- Closes the top of a window fastener's pivot and keeps a spring washer in place.
- Datum: the pivot's axis and its flat upper end, on which this piece is clamped.
- The pivot's end is 10 mm across.
- The washer round it is 16 mm outside and pushes up with 30 N.
- In a gust the handle below tips and lifts the washer's rim with about 140 N.
- A 4 mm countersunk wood screw, with an 8 mm head, goes down the axis. Its head must not catch a sleeve.
- The handle bends upward 21 mm from the axis and turns with the fastener.
- Seen and touched indoors; condensation at times.
- 300 needed each year.

This is a small disc turned from free-cutting brass bar. Its 20 mm diameter covers the 16 mm washer with 2 mm to spare all round and stays 11 mm inside the handle's bend.

Thickness comes from the screw. The countersink for an 8 mm head is 1.75 mm deep, so 3 mm leaves 1.25 under it and the head sits flush. The 140 N at the washer's rim acts only 3 mm outside the pivot's end, which a 3 mm disc carries without visible bending.

The hole is 4.5 mm, a loose fit on the screw. The upper edge has a 1 mm chamfer because hands pass over it. The underside is left flat, as it has to seat squarely on the pivot.

The part in CadQuery (millimetres):

```python
"""Catch cap."""

import cadquery as cq

CATCH_SCREW = (4, 35)
CAP_D = 20
CAP_T = 3
CAP_CHAMFER = 1

BUSH_BORE = CATCH_SCREW[0] + 0.5

cap = (
    cq.Workplane("XY")
    .circle(CAP_D / 2)
    .extrude(CAP_T)
    .faces(">Z")
    .edges()
    .chamfer(CAP_CHAMFER)
    .faces(">Z")
    .workplane()
    .cskHole(BUSH_BORE, 2 * CATCH_SCREW[0], 90)
)

result = cap
```
